- Job: keep a slab manipulator's upper boom bearing from nodding when the shelf that holds it flexes.
- Shelf: horizontal S355 plate, 15.9 mm thick and 440 mm wide, welded on top of an upright tube of 324 mm outside diameter.
- Datum: the tube's axis and the shelf's upper face. The boom's pivot axis is 470 mm in front.
- Load: 32 kN, horizontal, about 43 mm below the shelf's mid-plane at the pivot axis.
- One part goes on each side, over the tube's flank, 162 mm from the centre line. There the shelf runs from 92 mm behind the tube's axis to 618 mm in front.
- Threaded holes lie up to 130 mm from the centre line and must stay free.
- Under a roof, in spray and stone dust.
- 60 a year.

The bearing's load bends the shelf between tube and pivot, so height above the plate is worth more than a thicker plate. I use an upright strip of S355, 6.35 mm thick and 50 mm high, laser-cut, welded to the shelf and powder-coated.

Two of them raise the shelf section's second moment of area from 147,000 to about 911,000 mm⁴, six times.

The strip runs from 70 mm behind the tube's axis to 600 mm in front, past the pivot, and stays on the plate at both ends. Full height lasts from 40 to 400 mm, across the tube's front wall, where the bending is greatest. From there it slopes to 6 mm at each end, so the stiffness doesn't stop suddenly at the weld's end. At 6.35 mm thick it stays well clear of the threaded holes.

CAD program (build123d, mm):

```python
"""Shelf rib, drawn lying on its side: x runs forward from the tube's axis, y up from the shelf's upper face, and z through the thickness."""

from build123d import *

T6 = 6.35
SHELF_RIB_X, SHELF_RIB_H, SHELF_RIB_TOE = (-70, 40, 400, 600), 50, 6  # where a rib begins, is at its full height, and ends

start, rise, fall, end = SHELF_RIB_X
with BuildPart() as rib:  # two stand on the top shelf, over the tube's flanks, and keep the upper bearing from nodding
    with BuildSketch():
        Polygon((start, 0), (end, 0), (end, SHELF_RIB_TOE), (fall, SHELF_RIB_H), (rise, SHELF_RIB_H), (start, SHELF_RIB_TOE), align=None)
    extrude(amount=T6)

result = rib.part
```
